This is the shin structure of a prosthetic knee, 1,500 a year, joining a knee axle, a hydraulic damper and a shin tube and housing a cell 18.6 x 68 mm and a board 33 x 80 mm, safe from rain. From the knee axis (y forward, z up), two 16 mm needle bearings 10 mm wide stand outside a head 38 mm wide, which needs 40.2 mm over its 24 mm washers and their seals; the damper, 34 mm wide over its bushes, hangs on two M16 x 1 trunnions at (8, -185); and a 34 mm tube comes up at y = 8 to z = -230. The damper pushes with up to 8.5 kN, the head's nose presses a 4 mm pad with 2.8 kN at (38, 15), its tails press upward with 15 kN at z = 0 from y = 21 to 36, and the cover leaves 34 mm each side of centre and, in front, 58 mm down to z = -60, then 51 mm, narrowing from z = -195 to 46 mm at z = -270. The frame also takes an M8 charging socket in front at (57, -16.5), an M4 screw for the cover on each side at (23, -21), the bearing caps' M2 screws 10.5 mm before and behind the axis, two screws from the front at z = -116 and -152 for the carrier of cell and board, and leads through the right wall at (33.5, -68) and down into the tube at y = 15.

Four loaded interfaces and a housing in one narrow shape call for a casting. I choose A356 investment cast in T6, which allows 2 mm walls with thick places only where the load enters or the lid seats; milling would turn most of a block into chips.

Both stops act on one bridge between the cheeks, 13 mm high, with the pad's pocket sunk 2 mm into its top. The side walls are 5.5 mm at the cheeks, faced down to 4.9 mm round the bearings' bosses, 2 mm beside the damper and 7 mm round the trunnions. Beside the cell the lid's ledge fills them out to between 6 and 10 mm. Bosses make the cheeks 9.9 mm thick where the bearings sit and the head's washers run, and give each trunnion 10 mm of thread.

The tube is held by a 43 mm collar over 40 mm of length. Its slit is 1.5 mm wide and ends in a 4 mm round hole, so that it does not tear further. A cast ledge inside the front carries the electronics lid and its gasket. Both cheeks are bored in one set-up to keep the bearings in line.

The part in FreeCAD (millimetres):

```python
"""Frame."""

import math

import FreeCAD as App
import Part
from FreeCAD import Vector

LINE = 8  # the shin tube's axis lies this far ahead of the knee axis
SIDE_SCREW = (23, -21)
SAW = 1.5
HEAD_W = 38
NOSE_Z = 15
BEARING_D = 16
WASHER_T = 1
CHEEK_FACE, CHEEK_RAMP = 12.5, (-19, 11)  # the reach of the face that the seal runs on; y and angle of the lead-in behind it
BRIDGE_Y, BRIDGE_Z = 20.5, (0, 13)
PAD, PAD_Y, PAD_CORNER = (34, 16, 4), 38, 5
PIVOT = (8, -185)
FRAME = [(30, 25, 50, 5.5, 18), (-13, 25, 50, 5.5, 18), (-48, 24, 50, 2, 17), (-75, 24, 50, 2, 17), (-115, 24.6, 50, 2.6, 17.5), (-148, 25.6, 50, 4, 18),
         (-176, 27, 50, 7, 19), (-194, 27, 50, 7, 19), (-220, 25.5, 40, 5.7, 20), (-248, 20.5, 28.5, 5, 20)]
FRAME_WALL, FRAME_FRONT, FRAME_BROW, CHEEK_R = 2, 50, 30, 25  # at the brow's y the cheeks run down to the bridge
FRAME_BACK = [(-12, -40), (-13, -80), (-16, -130), (-15, -185), (-10, -226)]  # (y, z) of its open rear edge
BOSS_D, BOSS_X, PIVOT_BOSS_D, SIDE_BOSS_D, CHEEK_RUN_OUT = 30, 30, 26, 10, 8
COLLAR_D, COLLAR_Z, COLLAR_BLEND = 43, (-270, -226), (16, 24, 12)  # the walls run into the floor from one half width to another, over a height
CAP_SCREW_Y = 10.5
LEAD_HOLE = (33.5, -68)
LEAD_HOLE_D = 8
GROMMET_SEAT_D = 12
TUBE_LEAD_Y = 15
CHARGE_Z = -16.5
CHARGE_Y = 57
CHARGE_BOSS_D = 19
TUBE_D = 34
TUBE_STOP = -230
CLAMP_LUG, CLAMP_SCREW = (10, 30, 16), (23.5, 8)  # half width, reach, height; (y, z) from the collar's mouth
CLAMP_SLIT, CLAMP_RELIEF_D = 27, 4  # the slit ends in a round hole
TRUNNION_THREAD = 16
END_PLAY = 0.1
PRESS = 0.03
BREAK = 0.3
CARRIER_SCREWS = (-116, -152)
LID = [(37.5, -0.5), (37.5, -13), (20, -35.5), (28.5, -230)]  # (y, z) of the lid that shuts the cell and the board in the frame's front
BAY = [(14.4, -8.5), (14.4, -47), (17.4, -52), (17.4, -90), (14.4, -95), (14.4, -103), (17.4, -108), (17.4, -200), (13.5, -216)]  # (x, z) of the ledge's edge
GASKET_GAP = 2
LID_SCREWS = [(0, -3.5), *((side * x, z) for x, z in ((19, -42), (19, -99), (11, -221)) for side in (1, -1))]
LID_WALL = 1.5


def tan(angle):
    return math.tan(math.radians(angle))


CHEEK_X, CARRIER_Y = HEAD_W / 2 + WASHER_T + END_PLAY, FRAME_FRONT - FRAME_WALL


def even(rows, count=24):
    """Rows at even steps, on curves through the given ones that never overshoot."""
    steps = [math.hypot(b[0] - a[0], max(abs(v - u) for u, v in zip(a[1:5], b[1:5]))) for a, b in zip(rows, rows[1:])]
    rates = [[(v - u) / h for u, v in zip(a, b)] for a, b, h in zip(rows, rows[1:], steps)]
    slopes = [rates[0], *([2 * p * q / (p + q) if p * q > 0 else 0 for p, q in zip(a, b)] for a, b in zip(rates, rates[1:])), rates[-1]]
    out = []
    for i in range(count):
        s, k = i * sum(steps) / (count - 1), 0
        while k < len(steps) - 1 and s > steps[k]:
            s, k = s - steps[k], k + 1
        t, h = s / steps[k], steps[k]
        out.append([(1 + 2 * t) * (1 - t) ** 2 * a + t * (1 - t) ** 2 * h * p + t * t * (3 - 2 * t) * b + t * t * (t - 1) * h * q
                    for a, b, p, q in zip(rows[k], rows[k + 1], slopes[k], slopes[k + 1])])
    return out


def brick(x0, x1, y0, y1, z0, z1):
    """A box between its faces."""
    return Part.makeBox(x1 - x0, y1 - y0, z1 - z0, Vector(x0, y0, z0))


def rod(d, start, end):
    """A cylinder between two points."""
    way = Vector(*end) - Vector(*start)
    return Part.makeCylinder(d / 2, way.Length, Vector(*start), way)


def across(face):
    """A side outline, drawn out from x = -40 to 40."""
    return face.extrude(Vector(80, 0, 0))


def from_side(points):
    """The points of a side outline, from their (y, z)."""
    return [(-40, y, z) for y, z in points]


def outline(points, radius=0.0):
    """A polygon with rounded corners. A list gives each corner its own radius."""
    points = [Vector(*p) for p in points]
    count = len(points)
    radii = radius if isinstance(radius, list) else [radius] * count
    corners = []
    for i, (at, r) in enumerate(zip(points, radii)):
        if not r:
            corners.append((at, at, at))
            continue
        a = (points[i - 1] - at).normalize()
        b = (points[(i + 1) % count] - at).normalize()
        half = a.getAngle(b) / 2
        reach = r / math.tan(half)
        middle = at + (a + b).normalize() * (r / math.sin(half) - r)
        corners.append((at + a * reach, middle, at + b * reach))
    edges = []
    for i, (start, middle, end) in enumerate(corners):
        if radii[i]:
            edges.append(Part.Arc(start, middle, end).toShape())
        following = corners[(i + 1) % count][0]
        if (following - end).Length > 1e-6:
            edges.append(Part.LineSegment(end, following).toShape())
    return Part.Face(Part.Wire(edges))


def both_ways(half):
    """The corners of an outline, from those of its right half."""
    return half + [(-x, y) for x, y in reversed(half)]


def drilled(d, at, along, depth, tap=0):
    """A hole from at, with the drill's point; tapped to the size tap, it is drawn at that size and three pitches shorter."""
    point = [(d / 2, depth), (0, depth + d / 2 / tan(59))]
    thread = depth - 3 * (tap - d)
    half = [(0, 0), (tap / 2, 0), (tap / 2, thread), (d / 2, thread), *point] if tap else [(0, 0), (d / 2, 0), *point]
    hole = outline([(r, 0, z) for r, z in half]).revolve(Vector(0, 0, 0), Vector(0, 0, 1), 360)
    place = App.Placement(Vector(*at), App.Rotation(Vector(0, 0, 1), Vector(*along)))
    return hole.transformed(place.toMatrix())


def countersunk(d, at, along, depth):
    """A hole from at, with a broken edge."""
    r = d / 2
    return [Part.makeCylinder(r, depth, Vector(*at), Vector(*along)),
            Part.makeCone(r + BREAK, 0, r + BREAK, Vector(*at), Vector(*along))]


def pad_pocket(play):
    """The extension pad's pocket."""
    x, y = PAD[0] / 2 + play, PAD[1] / 2 + play
    corners = [(x, PAD_Y - y), (x, PAD_Y + y), (-x, PAD_Y + y), (-x, PAD_Y - y)]
    return outline([(*p, PAD_FLOOR) for p in corners], PAD_CORNER + play).extrude(Vector(0, 0, PAD[2]))


PAD_FLOOR = NOSE_Z - PAD[2]


def frame_form(inside=False):
    """The frame's outer form or the room in it, both running out to the rear."""
    cuts = []
    for z, half, front, wall, corner in even(FRAME, 32):
        rear = -40
        if inside:
            half, front, corner, rear = half - wall, front - FRAME_WALL, corner - wall, rear - 1
        corners = [(half, rear, z), (half, front, z), (-half, front, z), (-half, rear, z)]
        cuts.append(outline(corners, [0, corner, corner, 0]).OuterWire)
    return Part.makeLoft(cuts, True, False, False, 8)


def frame_side():
    """The frame from the side: round cheeks at the knee, open at the rear, and tapering into the collar."""
    foot = FRAME[-1][0] + 1
    start, middle, end = (Vector(-40, CHEEK_R * math.cos(math.radians(a)), CHEEK_R * math.sin(math.radians(a))) for a in (72, 147, 222))
    cheek = Part.Arc(start, middle, end)
    back = Part.BSplineCurve()
    back.interpolate(Points=[end, *(Vector(*p) for p in from_side(FRAME_BACK))],
                     InitialTangent=Vector(0, -end.z / CHEEK_R, end.y / CHEEK_R), FinalTangent=Vector(0, 0.25, -1))
    rest = from_side([FRAME_BACK[-1], (LINE - 4, foot), (60, foot), (60, BRIDGE_Z[1]), (FRAME_BROW, BRIDGE_Z[1])])
    front = Part.makePolygon([*(Vector(*p) for p in rest), start])
    return Part.Face(Part.Wire([cheek.toShape(), back.toShape(), *front.Edges]))


def frame_outside():
    """The frame as a solid, with its bosses, collar and clamp lug."""
    half, reach, high = CLAMP_LUG
    outside = frame_form().common(across(frame_side()))
    bosses = [rod(d, (-BOSS_X, *at), (BOSS_X, *at)) for d, at in ((BOSS_D, (0, 0)), (PIVOT_BOSS_D, PIVOT), (SIDE_BOSS_D, SIDE_SCREW))]
    return outside.fuse([*bosses,
                         rod(CHARGE_BOSS_D, (0, CARRIER_Y, CHARGE_Z), (0, CHARGE_Y, CHARGE_Z)),
                         rod(COLLAR_D, (0, LINE, COLLAR_Z[0]), (0, LINE, COLLAR_Z[1])),
                         brick(-half, half, LINE, LINE + reach, COLLAR_Z[0], COLLAR_Z[0] + high)]).removeSplitter()


def frame_channel():
    """The room between the frame's walls and over its floor."""
    floor, (narrow, wide, high) = COLLAR_Z[1], COLLAR_BLEND
    side = [(narrow, floor), (wide, floor + high), (wide, FRAME[0][0] + 10)]
    walls = outline([(x, -60, z) for x, z in both_ways(side)], 6).extrude(Vector(0, 120, 0))
    return frame_form(True).common(walls)


def before_lid(inset):
    """All that lies ahead of a face so far in from the lid's outer face."""
    side = outline(from_side([(LID[0][0], 20), *LID[1:], (LID[-1][0], -260), (80, -260), (80, 20)]), 6)
    return across(side.makeOffset2D(-inset))


LID_SLOPE, LEDGE = math.degrees(math.atan((LID[-1][0] - LID[-2][0]) / (LID[-2][1] - LID[-1][1]))), LID_WALL + GASKET_GAP


def on_lid(x, z):
    """A place on the lid's outer face, and the way ahead from it."""
    if z > LID[1][1]:
        return Vector(x, LID[0][0], z), Vector(0, 1, 0)
    slope = math.radians(LID_SLOPE)
    return Vector(x, LID[-2][0] + (LID[-2][1] - z) * tan(LID_SLOPE), z), Vector(0, math.cos(slope), math.sin(slope))


def bay():
    """The bay's outline, drawn out through the frame."""
    return outline([(x, 0, z) for x, z in both_ways(BAY)], 4).extrude(Vector(0, CHARGE_Y, 0))


def frame_room():
    """The room in the frame as cast: the channel, less the bridge and the lid's ledge, with the socket's well and the lead-in for the knee's seals."""
    (under, top), (start, angle) = BRIDGE_Z, CHEEK_RAMP
    ramp = [(CHEEK_X + (start - y) * tan(angle), y) for y in (-CHEEK_FACE, -CHEEK_R - 1)]
    ledge = before_lid(LEDGE).common(brick(-50, 50, 0, 100, -300, under + 1)).cut(bay())
    bridge = across(outline(from_side([(BRIDGE_Y, under), (60, under), (60, top), (BRIDGE_Y, top)]), [0, 0, 0, 3]))
    room = frame_channel().cut(ledge).cut(bridge)
    well = rod(CHARGE_BOSS_D - 2 * FRAME_WALL, (0, LID[0][0], CHARGE_Z), (0, CHARGE_Y - FRAME_WALL, CHARGE_Z))
    lead_in = outline([(x, y, -CHEEK_R) for x, y in both_ways(ramp)]).extrude(Vector(0, 0, 2 * CHEEK_R))
    return room.fuse([well, lead_in]).removeSplitter()


FRAME_HOLES = [*((1.6, (side * BOSS_X, y, 0), (-side, 0, 0), 7.2, 2) for side in (1, -1) for y in (CAP_SCREW_Y, -CAP_SCREW_Y)),
               *((3.3, (side * BOSS_X, *SIDE_SCREW), (-side, 0, 0), 14, 4) for side in (1, -1)),
               *((2.4, (0, FRAME_FRONT + 0.5, z), (0, -1, 0), 5) for z in CARRIER_SCREWS),
               *((1.6, at + ahead * LEDGE, ahead, 6.5, 2) for at, ahead in (on_lid(*screw) for screw in LID_SCREWS)),
               (8.2, (0, CHARGE_Y + 0.5, CHARGE_Z), (0, -1, 0), 5), (CLAMP_RELIEF_D, (0, LINE + COLLAR_D / 2 + 2, COLLAR_Z[0] + CLAMP_SLIT), (0, -1, 0), 9)]
CLAMP_AT = (LINE + CLAMP_SCREW[0], COLLAR_Z[0] + CLAMP_SCREW[1])
GROMMET_X = BAY[2][0] + FRAME_WALL

frame = frame_outside().cut(frame_room())
low = -CHEEK_FACE - CHEEK_RUN_OUT
cheeks = [(CHEEK_X, low), (CHEEK_X, low + 70), (-CHEEK_X, low + 70), (-CHEEK_X, low)]
frame = frame.cut(outline([(x, CHEEK_FACE, z) for x, z in cheeks], CHEEK_RUN_OUT).extrude(Vector(0, -50, 0)))
for d, at in ((BEARING_D - PRESS, (0, 0)), (TRUNNION_THREAD, PIVOT)):
    frame = frame.cut(rod(d, (-40, *at), (40, *at)))
frame = frame.cut(countersunk(TUBE_D, (0, LINE, COLLAR_Z[0]), (0, 0, 1), TUBE_STOP - COLLAR_Z[0]))
frame = frame.cut(rod(GROMMET_SEAT_D, (0, TUBE_LEAD_Y, TUBE_STOP), (0, TUBE_LEAD_Y, COLLAR_Z[1] - FRAME_WALL)))
frame = frame.cut(rod(LEAD_HOLE_D, (0, TUBE_LEAD_Y, TUBE_STOP), (0, TUBE_LEAD_Y, COLLAR_Z[1] + 1)))
frame = frame.cut([rod(d, (x, *LEAD_HOLE), (BOSS_X, *LEAD_HOLE)) for d, x in ((GROMMET_SEAT_D, GROMMET_X), (LEAD_HOLE_D, 0))])
frame = frame.cut(pad_pocket(END_PLAY))
frame = frame.cut(brick(-SAW / 2, SAW / 2, LINE, 60, COLLAR_Z[0], COLLAR_Z[0] + CLAMP_SLIT))
frame = frame.cut([rod(5.5, (0, *CLAMP_AT), (CLAMP_LUG[0], *CLAMP_AT)), rod(5, (0, *CLAMP_AT), (-CLAMP_LUG[0], *CLAMP_AT))])
for side in (1, -1):
    frame = frame.cut(countersunk(BEARING_D, (side * BOSS_X, 0, 0), (-side, 0, 0), 1))
frame = frame.cut([drilled(*hole) for hole in FRAME_HOLES])

result = frame.removeSplitter()
Part.show(result)
```
